Needed 10,000 times a year, this layer joins a water-soluble film to the floor of an ABS disc in a skin patch, and must bring the film away with the disc after 15 minutes on damp skin. Measured from the disc's axis, the floor is flat out to a radius of 12.24 mm and has four small openings within a radius of 10.2 mm; the film's flat underside has a radius of 12.2 mm and may sit 0.19 mm off centre. An operator lays the layer by hand to within 0.5 mm, it must back needle patterns up to 20 mm across, and it passes a brief 55 N in compression.

Water-based glue would attack the film, and liquid could run into the floor's openings. A dry double-sided medical tape on a PET carrier avoids both. It is cut from the roll with a simple die, as a plain round that needs no turning into place.

The diameter follows from the placing error. At 23 mm, laid 0.5 mm off, the tape's edge reaches a radius of 12.0 mm. That stays on the flat floor, and just under the film's flat face, whose nearest edge is then at 12.2 - 0.19 = 12.01 mm. On the other side the tape still reaches 11.0 mm, so a 20 mm pattern is backed all round.

It is 0.1 mm thick, which leaves little soft material to give under the blow. Peel strength on a damp film is to be tested.

The part in FreeCAD (millimetres):

```python
"""Bond tape."""

import FreeCAD as App
import Part
from FreeCAD import Vector

TAPE_D = 23  # stays on the flat floor when it is laid 0.5 off centre
TAPE_T = 0.1

tape = Part.makeCylinder(TAPE_D / 2, TAPE_T)

result = tape
Part.show(result)
```
